In a robot's spot-welding gun, this part holds the copper arm of the fixed electrode, and brings it the weld current.

Datum: x runs along the electrodes' axis from the arm's rear end, towards the tip; y is the distance from that axis.

1. The arm is a bar 40 mm wide. It spans y = 184 to 254, and is straight from x = 0 to 180.
2. Two aluminium frame cheeks, with insulating plates inside them, leave 70 mm between. They reach forward to x = −12 and out to y = 274.
3. A braided link lands at y = 204, with M10 screws at x = −104 and −74.
4. The electrode pushes the arm away along x with up to 6 kN.
5. Current is 10 kA in pulses, about 2 kA on average. The part is live; the cheeks are not.
6. The gun hangs on a robot, so mass counts.
7. 3,000 a year.

The part is both bracket and conductor. Steel conducts poorly and copper is heavy, so I use 6061-T6: a 70 × 70 mm bar, 295 long, sawn and milled. It is tinned, because bare aluminium oxidises and would heat at the contacts.

The front has a channel 50 mm deep and 40.3 wide, open at the end. The arm's back lies on its floor over 130 mm, and three M12 screws draw it there. The walls keep the arm from turning.

Just behind the arm's end the U-shaped section carries everything alone. The moment is 6,000 × 246 = 1.48 × 10⁶ N mm, which gives about 52 MPa with the direct pull.

Each side has four M10 threads for the cheeks, spread 118 mm along the bar, and two reamed holes for 10 mm pins. The pins must be insulators, as the bar is live. For the same reason each M10 screw needs an insulating collar round its shank and under its head, in a 14 mm hole in the cheek. The link's two threads are in the face towards the electrodes, so the current runs straight on to the arm.

The model, in FreeCAD:

```python
"""Arm holder.

Here x is the brief's x plus 1070, and y is the brief's y less 154; z = 0 is the middle of the bar's width.
"""

import FreeCAD as App
import Part
from FreeCAD import Vector

RUN_IN = 0.3  # a cut begins this far outside its face
PITCH = {3: 0.5, 4: 0.7, 5: 0.8, 6: 1, 8: 1.25, 10: 1.5, 12: 1.75, 16: 2, 20: 2.5, 30: 2}
CLEAR = {3: 3.4, 4: 4.5, 5: 5.5, 6: 6.6, 8: 9, 10: 11, 12: 13.5, 16: 17.5, 20: 24}


def spot(axis, h, u=0, v=0):
    """The point at h along an axis; u and v are its other two coordinates, in the order x, y, z."""
    return Vector(*{"X": (h, u, v), "Y": (u, h, v), "Z": (u, v, h)}[axis[-1]])


def way(name):
    return spot(name, -1 if name[0] == "-" else 1)


def grid(us, vs):
    return [(u, v) for u in us for v in vs]


def hole(side, spots, start, end, d):
    """Round cutters that come from the side named, enter at start and stop at end."""
    out = way(side)
    depth = abs(end - start)
    return [Part.makeCylinder(d / 2, depth + RUN_IN, spot(side, start, *at) + out * RUN_IN, out * -1)
            for at in spots]


def pilot_hole(d, depth):
    """Diameter and depth of the drilled hole under a thread."""
    return round(d - PITCH[d] + 0.01, 1), depth + 3 * PITCH[d]


def tap(side, spots, start, end, d):
    """Threaded holes at their outside diameter, each with its deeper pilot hole."""
    pilot, deep = pilot_hole(d, abs(end - start))
    bottom = start + deep * (1 if end > start else -1)
    return hole(side, spots, start, end, d) + hole(side, spots, start, bottom, pilot)


def block(limits):
    (x0, x1), (y0, y1), (z0, z1) = limits
    return Part.makeBox(x1 - x0, y1 - y0, z1 - z0, Vector(x0, y0, z0))


def slot(x, start, end, width, height, corner):
    """A pocket along +Y, centred on x and z = 0, with rounded corners."""
    solid = block(((x - width / 2, x + width / 2), (start - RUN_IN, end), (-height / 2, height / 2)))
    along_y = [e for e in solid.Edges if abs(e.tangentAt(e.FirstParameter).y) > 0.9]
    return solid.makeFillet(corner, along_y)


GUN_ARM_Y = 65
GUN_ARM_DEPTH = 70
GUN_ARM_WIDTH = 40
GUN_ARM_TOP = 1070
HOLDER_Y = 50
GUN_ARM_BACK = GUN_ARM_Y + GUN_ARM_DEPTH / 2
HOLDER_HALF = 35
ARM_HOLDER = ((905, 1200), (HOLDER_Y, 120), (-HOLDER_HALF, HOLDER_HALF))
HOLDER_SCREWS = grid((922, 1040), (68, 102))
HOLDER_PINS = grid((955, 1007), (85,))
LINK_SCREWS = grid((966, 996), (0,))
ARM_SCREWS, ARM_HEADS_Y = grid((1090, 1135, 1180), (0,)), 114

# channel for the arm
cuts = [slot(GUN_ARM_TOP + 67, HOLDER_Y, GUN_ARM_BACK, 154, GUN_ARM_WIDTH + 0.3, 10)]
# link screws
cuts += tap("-Y", LINK_SCREWS, HOLDER_Y, HOLDER_Y + 22, 10)
# cheek screws and pins
for side, s in (("+Z", 1), ("-Z", -1)):
    cuts += tap(side, HOLDER_SCREWS, s * HOLDER_HALF, s * (HOLDER_HALF - 22), 10)
    cuts += hole(side, HOLDER_PINS, s * HOLDER_HALF, s * (HOLDER_HALF - 10), 10)
# washers
cuts += hole("+Y", ARM_SCREWS, 120, ARM_HEADS_Y, 25)
# arm screws
cuts += hole("+Y", ARM_SCREWS, ARM_HEADS_Y, GUN_ARM_BACK - 1, CLEAR[12])

holder = block(ARM_HOLDER).cut(cuts)

result = holder
Part.show(result)
```
